Design the inner half of the gearbox arm that carries a robot's left drive wheel. Datum: pivot axis; x to the axle, y down, z outward, in mm.

- Motor on the pivot: 24.4 diameter, face at z 0, body inboard, nose 6.4, M3 taps at y ±8.5.
- Gear pins of 2 at x 12.5 and 29.3. Wheel bush 8 x 11 x 6 at x 50.5, outer end at z 2.1. Gears: 20.7, 27.2 and 34.6 across, from z 2.3.
- Cover: meets at z 8.5; 2.2 screws at (62.5, ±17.6), (31, 19.3), (-16.3, 0).
- Saddle: bore 28.9, z -23.3 to -21; its face limits inward drift.
- Spring hook: 15 N toward +x at (-3, -28), z 12.5. A switch plunger is met at the same x and y, z -1.9.
- Tyre: 65 across, z -19 to -1; the wheel is hollow toward the arm.

The arm swings 26° and carries 12 N at the wheel, in household dust. 60,000 a year.

One ABS moulding can be gearbox, motor mount and pivot at once. It opens along the pivot axis, with 1.6 mm walls that follow the gears in a tapering outline, 15 mm in radius at the pivot and 20 mm at the axle.

A 24 mm long sleeve round the motor serves as the inner pivot; draft brings it to about 28.5 mm in the saddle. Four ribs along it end at the saddle's face and stop inward drift. They reach a radius of 16.8 mm and stand at 45° to the arm, about 7 mm clear of the tyre.

The spring's peg is 4.4 mm thick. Its hook pulls 4 mm above the lever: 15 x 4 = 60 N mm, about 8 MPa at the notched root. A small lip at the tip keeps the hook on, and a notch through the lever lets the mould form that lip without a side core. A second peg on the lever's other face works the switch. The bush is pressed into a 14.4 mm boss, which stands inside the hollow wheel.

CAD program (build123d, mm):

```python
"""Left arm case."""

from math import acos, atan2, cos, degrees, hypot, radians, sin, tan
from build123d import *

WALL = 2
THIN = 1.6
DRAFT, DEEP = 1, 0.6  # degrees: usual, and on tall walls
LARGE, SMALL = 2.9, 2.2  # thread-forming screws
PILOT = {LARGE: 2.3, SMALL: 1.75}
GRIP = {2: 1.98, 3: 2.97}  # holes for pressed pins, which are knurled or shut in at both ends
SIDES = {1: "left", -1: "right"}
WHEEL_GEARS = [(0.5, 10, 40), (0.6, 12, 44), (0.8, 11, 42)]
WHEEL_SHAFTS = [sum(m * (a + b) / 2 for m, a, b in WHEEL_GEARS[:k]) for k in range(4)]
ARM_L = WHEEL_SHAFTS[-1]
ARM_X = 122.5
ARM_R = (15, 20)
ARM_SEAM = 8.5
ARM_SCREWS = [(62.5, 17.6), (62.5, -17.6), (31, 19.3), (-16.3, 0)]
LEVER_FRONT = 1
LEVER_BACK = -7
LEVER_PEG = (-3, -28)
SLEEVE_D = 28.6
THRUST_R, THRUST_ANGLES = 16.8, (45, 135, 225, 315)  # ribs on the sleeve stop the arm inward, as a shoulder on the cover's outer pivot does outward; 0.5 of end float
CURB = [(101.5, -40.5), (122, -40.5), (143.6, -29), (143.6, 68.5), (101.5, 68.5)]
HOOK_PEG_R = 2.2
HOOK_PEG_TOP, HOOK_LIP, HOOK_LIP_W, HOOK_LIP_T = ARM_SEAM + 6.5, 1.3, 2.6, 1.2  # a lip at the tip of the arm's peg keeps the spring's hook on
BUSH = (8, 11, 6)
GEAR_Z = 2.3
WHEEL_MOTOR = (24.4, 30.8, 17, 3, 6.4, 2)


def rect(x0, x1, y0, y1, r=0):
    with BuildSketch() as sketch:
        with Locations(((x0 + x1) / 2, (y0 + y1) / 2)):
            RectangleRounded(abs(x1 - x0), abs(y1 - y0), r) if r else Rectangle(abs(x1 - x0), abs(y1 - y0))
    return sketch.face()


def slab(length, width, x=0, y=0, r=0):
    return rect(x - length / 2, x + length / 2, y - width / 2, y + width / 2, r)


def disc(d, x=0, y=0):
    return Pos(x, y) * Face(Wire.make_circle(d / 2))


def discs(d, places):
    return [disc(d, x, y) for x, y in places]


def outline(points):
    """A closed outline; a point with a third item lies on an arc between its neighbours."""
    edges, count = [], len(points)
    for k, a in enumerate(points):
        b, c = points[(k + 1) % count], points[(k + 2) % count]
        if len(a) == 2:
            edges.append(Edge.make_line(a, b) if len(b) == 2 else Edge.make_three_point_arc(a, b[:2], c))
    face = Face(Wire(edges))
    return face if face.normal_at().Z > 0 else -face


def polar(r, angle, x=0, y=0):
    return (x + r * cos(radians(angle)), y + r * sin(radians(angle)))


def band(circles):
    """The outline of a band drawn tight round circles (x, y, r), listed anticlockwise."""
    normals = [degrees(atan2(b[1] - a[1], b[0] - a[0]) - acos((a[2] - b[2]) / hypot(b[0] - a[0], b[1] - a[1]))) for a, b in zip(circles, circles[1:] + circles[:1])]
    points = []
    for k, (x, y, r) in enumerate(circles):
        start, end = normals[k - 1], normals[k]
        points += [polar(r, start, x, y), (*polar(r, start + (end - start) % 360 / 2, x, y), "arc"), polar(r, end, x, y)]
    return outline(points)


def lean(height, draft=DEEP):
    return height * tan(radians(draft))


def taper(face, z0, z1, draft=DRAFT):
    """An extrusion that has the sketch's size at z0 and narrows toward z1 by the draft."""
    solid = Solid.extrude(Pos(0, 0, z0) * face, (0, 0, z1 - z0))
    walls = [f for f in solid.faces() if abs(f.center().Z - (z0 + z1) / 2) < 1e-4]
    return solid.draft(walls, Plane((0, 0, z0), z_dir=(0, 0, z1 - z0)), draft) if draft else solid


def pad(faces, z0, z1, draft=DRAFT, mode=Mode.ADD):
    add([taper(f, z0, z1, draft) for f in (faces if isinstance(faces, list) else [faces])], mode=mode)


def pocket(faces, z0, z1, draft=DRAFT):
    pad(faces, z0, z1, draft, Mode.SUBTRACT)


def turned(profile, x=0, y=0):
    """A profile of (r, z) revolved about the upright through x, y."""
    return Pos(x, y) * Solid.revolve(Plane.XZ * outline(profile), 360, Axis.Z)


def pilots(places, screw, mouth, floor):
    way, r = (1 if floor > mouth else -1), PILOT[screw] / 2
    depth = min(abs(floor - mouth), 10 * PILOT[screw])
    profile = [(0, mouth), (r + 0.3, mouth), (r, mouth + way * 0.4), (r - lean(depth), mouth + way * depth), (0, mouth + way * depth)]
    add([turned(profile, x, y) for x, y in places], mode=Mode.SUBTRACT)


def arm_outline(less=0):
    return band([(0, 0, ARM_R[0] - less), (ARM_L, 0, ARM_R[1] - less)])


def motor_seat(motor, x, y, z0, z1, turn=0):
    pocket([disc(motor[4] + 0.2, x, y)] + [disc(motor[3] + 0.3, *polar(motor[2] / 2, turn + a, x, y)) for a in (90, 270)], z0, z1, 0)


def bush_seat(top):
    """A boss with a chamfered seat for an output bush."""
    low, r = top - BUSH[2], BUSH[1] / 2 - 0.03
    pad(disc(BUSH[1] + 3.4), 0, low)
    pad(disc(BUSH[1] + 3.4), 0, top)
    add(turned([(0, low), (r, low), (r, low + 2.8), (r + 0.04, top - 0.4), (r + 0.3, top), (0, top)]), mode=Mode.SUBTRACT)


def motor_taps(motor):
    return [(0, s * motor[2] / 2) for s in SIDES]


pins = [(x, 0) for x in WHEEL_SHAFTS[1:3]]
peg, lip_z = Pos(*LEVER_PEG), HOOK_PEG_TOP - HOOK_LIP_T
with BuildPart() as part:
    pad([arm_outline(), *discs(5, ARM_SCREWS)], ARM_SEAM, 0)
    pad(rect(LEVER_BACK, LEVER_FRONT, LEVER_PEG[1] - 3, -10, 1), ARM_SEAM, ARM_SEAM - 3.4)
    add(turned([(0, ARM_SEAM), (HOOK_PEG_R, ARM_SEAM), (HOOK_PEG_R - 0.1, HOOK_PEG_TOP), (0, HOOK_PEG_TOP)], *LEVER_PEG))  # for the spring
    pad(disc(4.2, *LEVER_PEG), ARM_SEAM - 3, -3.6)  # for the drop switch
    pad(peg * rect(-HOOK_PEG_R - HOOK_LIP, 0, -HOOK_LIP_W / 2, HOOK_LIP_W / 2), lip_z, HOOK_PEG_TOP)
    notch = taper(peg * slab(5, HOOK_LIP_W, -2.5), lip_z, -4, -DEEP)  # the lip is moulded through it
    add(notch - taper(peg * disc(2 * HOOK_PEG_R - 0.3), lip_z, -4, DEEP), mode=Mode.SUBTRACT)
    pad([Rot(0, 0, a) * rect(13, THRUST_R, -1, 1) for a in THRUST_ANGLES], ARM_SEAM, CURB[0][0] + 0.05 - ARM_X, DEEP)
    pocket(arm_outline(THIN), ARM_SEAM, THIN)
    pad(disc(SLEEVE_D + 0.4), 0, -24, DEEP)
    pocket(disc(WHEEL_MOTOR[0] + 0.2), 0, -24, -DEEP)
    pad(discs(4.4, pins), THIN, GEAR_Z - 0.2)
    pad(disc(4.4, *pins[1]), 0, -1.2)
    pad(discs(6.2, motor_taps(WHEEL_MOTOR)), THIN, WALL)
    pocket(discs(GRIP[2], pins), 0, GEAR_Z, 0)
    with Locations((ARM_L, 0)):
        bush_seat(GEAR_Z - 0.2)
    motor_seat(WHEEL_MOTOR, 0, 0, 0, WALL)
    pilots(ARM_SCREWS, SMALL, ARM_SEAM, 1.2)

result = part.part
```
